The outer plate of a robot's flipper needs support from the end of a 17 mm shaft that turns independently of it. This part joins the plate to a 17 x 26 x 5 mm ball bearing on that shaft. Taking the plate's outer face as zero, the plate is 3 mm thick with a 30.2 mm hole, and the bearing lies from 1 to 6 mm inside. A 20 mm washer on the shaft's end clamps the bearing's inner ring and turns with it, passing out through this part. Standing puts about 215 N across the bearing, and a fall on the flipper up to 1.5 kN. Eight are made a year.

Roundness and a common axis matter here, so the ring is turned: spigot and bearing seat in one chucking, the outer face after parting off. It is 7075-T6, because the wall round the bearing is only 2 mm thick.

The 30 mm spigot sits in the plate's hole and reaches 6 mm inward over the whole width of the bearing. A lip with a 23 mm opening stops the bearing's outer ring, and leaves 1.5 mm round the turning washer.

Outside, a 44 mm flange, 3 mm thick, lies on the plate. Four M3 screws on a 37 mm circle go through it into threads in the plate, so the ring and bearing come off from outside once the shaft's washer is removed.

CAD program (build123d, mm):

```python
"""Hub ring. z runs outward along the shaft from the robot's middle; the plate's outer face is at z = 285."""

import math
from build123d import *

CLEAR = {2.5: 2.9, 3: 3.4, 4: 4.5, 5: 5.5}
LEAD_IN = 0.5
PRESS = 0.01
PLASTIC_PRESS = 0.08
WHEEL_W = 36
SPACER_L = 4
WHEEL_Y = (50, 134, 239)  # inner faces of the three wheels on the shaft; the last is in the flipper
BEARINGS = {"6803": (17, 26, 5, 0, 0), "6903": (17, 30, 7, 0, 0), "6804": (20, 32, 7, 0, 0), "6807": (35, 47, 7, 0, 0), "6808": (40, 52, 7, 0, 0),
            "F6803": (17, 26, 5, 28, 1), "F6801": (12, 21, 5, 23, 1), "F6900": (10, 22, 6, 25, 1.5)}
SEAT = {name: sizes[1] - (PLASTIC_PRESS if name == "F6900" else PRESS) for name, sizes in BEARINGS.items()}  # K7 in metal
INNER_Y, INNER_T, POST_L, OUTER_T = 228, 4, 50, 3
POST_Y = INNER_Y + INNER_T
OUTER_Y = POST_Y + POST_L
RING_D, RING_SPIGOT, RING_PCD, RING_T = 44, 30, 37, 3
HIGH = (Align.CENTER, Align.CENTER, Align.MAX)


def polar(r, angle, about=(0, 0)):
    return about[0] + r * math.cos(math.radians(angle)), about[1] + r * math.sin(math.radians(angle))


def bolt_circle(pcd, count, start=0, about=(0, 0)):
    return [polar(pcd / 2, start + 360 * k / count, about) for k in range(count)]


def chamfered(profile):
    """The corners of a turned profile: (r, z), or (r, z, c) for one that is chamfered by c."""
    points = []
    for before, (r, z, *size), after in zip(profile[-1:] + profile, profile, profile[1:] + profile[:1]):
        for to in (before, after) if size else ():
            share = size[0] / math.dist((r, z), to[:2])
            points.append((r + (to[0] - r) * share, z + (to[1] - z) * share))
        points += [] if size else [(r, z)]
    return points


def half_section(profile):
    with BuildSketch(Plane.XZ) as half:
        Polygon(*chamfered(profile), align=None)
    return half.sketch


def holes(points, d, plane=Plane.XY, depth=None):
    """Round holes at points of a plane: right through, or to a depth under it."""
    with Locations(*(plane.location * Pos(x, y) for x, y in points)):
        Cylinder(d / 2, depth or 1000, align=HIGH if depth else Align.CENTER, mode=Mode.SUBTRACT)


RING_BEARING_Y = WHEEL_Y[2] + WHEEL_W + SPACER_L
RING_TOP = OUTER_Y + OUTER_T + RING_T
HUB_RING = [(SEAT["6803"] / 2, RING_BEARING_Y, 0.3), (RING_SPIGOT / 2, RING_BEARING_Y, LEAD_IN), (RING_SPIGOT / 2, OUTER_Y + OUTER_T), (RING_D / 2, OUTER_Y + OUTER_T),
            (RING_D / 2, RING_TOP, LEAD_IN), (11.5, RING_TOP, LEAD_IN), (11.5, RING_BEARING_Y + BEARINGS["6803"][2]), (SEAT["6803"] / 2, RING_BEARING_Y + BEARINGS["6803"][2])]

with BuildPart() as ring:
    revolve(half_section(HUB_RING), Axis.Z)
    holes(bolt_circle(RING_PCD, 4, 45), CLEAR[3])

result = ring.part
```
